This part covers the fixed front of a delivery robot's roof, ahead of the cargo lid. Datum is the ground midway between the wheels, x to the rear, y to the right. It continues the lid's crowned surface, about 740 mm high at most; at 680 mm its plan is a superellipse of power 4.5 from x = -301, half width 224. The side panels end at 678 mm. The lid's edge is at x = -116, and a safety strip with a 10 mm lip needs the gap before it. Through the roof pass a 12 mm mast at (-142, 202), a stop button with a 30 mm head at (-228, -100), and three 9 mm feet of the lidar's pedestal at (-206, ±50) and (-248, 0). Under the pedestal, at (-198, 0), cables and screws on a 50 mm circle must be reached. These parts carry their own loads. The pedestal's rim is bonded to the cap's top and holds it; the safety strip is bonded to the cap's rear edge. Sun and rain; 150 yearly.

Since mast, button and pedestal stand on the frame, the cap is only a rain and sun cover. A 3 mm ASA skin does that, vacuum formed over one tool, which suits 150 a year.

It is a crowned shell with a skirt down to 680 mm, 2 mm above the side panels. It ends at x = -130, so 14 mm remain before the lid for the safety strip's lip and the lid's movement.

The router then cuts the holes, each meant to keep loads out of the skin. The mast has 15 mm, so 1.5 mm is free all round. A hole of 13 mm, with 0.5 mm free, would be too small in the sun: 50 K warmer than when it was fitted, the skin grows 212 x 50 x 0.000095 = 1.0 mm from the pedestal's middle to the mast, and would press on it. With 15 mm the mast has 0.5 mm left even then, and may bend a little before it touches. Behind this hole, 4.5 mm of skin remains up to the cap's rear edge. The button's head has 33 mm, so a blow goes down into its own support. The pedestal's feet pass through 10 mm holes and clamp on the frame's column instead of on the skin. The bond under the pedestal's rim then holds the cap. A 62 mm hole under the pedestal passes the cables and uncovers the lidar's screws.

Rain that gets past the mast and the button, or through the 4 mm left between the strip's lip and the lid, falls through, so the frame below must drain it.

The model, in build123d:

```python
"""Roof cap."""

import functools
import math
from build123d import *

WALL = 3
FULLNESS = 4.5
ROOF_Z0 = 680
ROOF = [(662, -305, 340, 226, 0), (680, -301, 338, 224, 0.004), (696, -296, 336, 222, 0.012), (712, -287, 331, 216, 0.022), (725, -270, 318, 203, 0.028),
        (734, -238, 290, 174, 0.028), (738, -165, 225, 112, 0.028), (740, -70, 150, 44, 0.028)]
CAP_X1 = -130
LIDAR_X = -198
PEDESTAL_SCREWS = [(LIDAR_X - 8, -50), (LIDAR_X - 8, 50), (LIDAR_X - 50, 0)]
LIDAR_WAY = 62
STOP_AT = (-228, -100)
STOP_WELL = 33
MAST_AT = (-142, 202)
MAST_D = 12
CUT, KEEP = Mode.SUBTRACT, Mode.INTERSECT
Y = Vector(0, 1, 0)
Z = Vector(0, 0, 1)


def block(x0, x1, y0, y1, z0, z1, mode=Mode.ADD, on=Plane.XY):
    with Locations(on * Pos(x0, y0, z0)):
        Box(x1 - x0, y1 - y0, z1 - z0, align=Align.MIN, mode=mode)


def rod(d, z0, z1, at=((0, 0),), mode=Mode.ADD, on=Plane.XY):
    with Locations(*(on * Pos(x, y, (z0 + z1) / 2) for x, y in at)):
        Cylinder(d / 2, abs(z1 - z0), mode=mode)


def holes(d, z0, z1, at=((0, 0),), on=Plane.XY):
    rod(d, z0, z1, at, CUT, on)


def plan_point(row, angle, full=FULLNESS):
    """A point of a row's outline; angle 0 is the middle of the rear, 90 that of the right side."""
    z, front, rear, half, *rise = row
    c, s = math.cos(math.radians(angle)), math.sin(math.radians(angle))
    r = (abs(c) ** full + abs(s) ** full) ** (-1 / full)
    x = (front + rear) / 2 + (rear - front) / 2 * r * c
    return Vector(x, half * r * s, z + sum(rise) * x)


def outline(points):
    """A smooth closed curve through points that begin in the middle of the rear: one spline a side."""
    count = len(points) // 2
    sides = [points[:count + 1], points[count:] + points[:1]]
    return Wire([Edge.make_spline(s, [Y * (s[1].Y - s[0].Y), Y * (s[-1].Y - s[-2].Y)], parameters=list(range(count + 1)), scale=False) for s in sides])


def evenly(rows, count):
    """Rows at even steps, on curves through the given ones that never overshoot them."""
    steps = [math.hypot(b[0] - a[0], b[3] - a[3]) for a, b in zip(rows, rows[1:])]
    rates = [[(v - u) / h for u, v in zip(a, b)] for a, b, h in zip(rows, rows[1:], steps)]
    slopes = [rates[0], *([2 * p * q / (p + q) if p * q > 0 else 0 for p, q in zip(a, b)] for a, b in zip(rates, rates[1:])), rates[-1]]
    out = []
    for i in range(count):
        s, k = i * sum(steps) / (count - 1), 0
        while k < len(steps) - 1 and s > steps[k]:
            s, k = s - steps[k], k + 1
        t, h = s / steps[k], steps[k]
        out.append([(1 + 2 * t) * (1 - t) ** 2 * a + t * (1 - t) ** 2 * h * p + t * t * (3 - 2 * t) * b + t * t * (t - 1) * h * q for a, b, p, q in zip(rows[k], rows[k + 1], slopes[k], slopes[k + 1])])
    return out


def skin(rows, wall, closed=True, full=FULLNESS):
    """The smooth body through the rows, or the room that lies one wall inside it."""
    grid = [[plan_point(row, 9 * k, full) for k in range(40)] for row in rows]
    way, curves = math.copysign(1, rows[-1][0] - rows[0][0]), []
    for i, points in enumerate(grid):
        before, after = grid[max(i - 1, 0)], grid[min(i + 1, len(grid) - 1)]
        normals = [(points[(k + 1) % 40] - points[k - 1]).cross(after[k] - before[k]).normalized() * way for k in range(40)]
        if i == len(grid) - 1 and closed:
            normals = [Z * way] * 40
        elif i in (0, len(grid) - 1):
            normals = [Vector(n.X, n.Y) / (n.X ** 2 + n.Y ** 2) for n in normals]
        curves.append(outline([p - n * wall for p, n in zip(points, normals)]))
    return Solid.make_loft(curves)


@functools.cache
def roof(wall):
    return skin(evenly(ROOF, 24), wall)


def shell(body, x0, x1, y0, y1, z0, z1):
    """The part of a skin that lies in a box."""
    with BuildPart() as part:
        add(body(0))
        block(x0, x1, y0, y1, z0, z1, KEEP)
        add(body(WALL), mode=CUT)
    return part.part


FAR = 900
CAP_HOLES = [((LIDAR_X, 0), LIDAR_WAY), (STOP_AT, STOP_WELL), (MAST_AT, MAST_D + 3), *((at, 10) for at in PEDESTAL_SCREWS)]  # in the sun the skin shifts by 1.0 at the mast

with BuildPart() as cap:
    add(shell(roof, -FAR, CAP_X1, -FAR, FAR, ROOF_Z0, FAR))
    for at, d in CAP_HOLES:
        holes(d, 0, FAR, [at])

result = cap.part
```
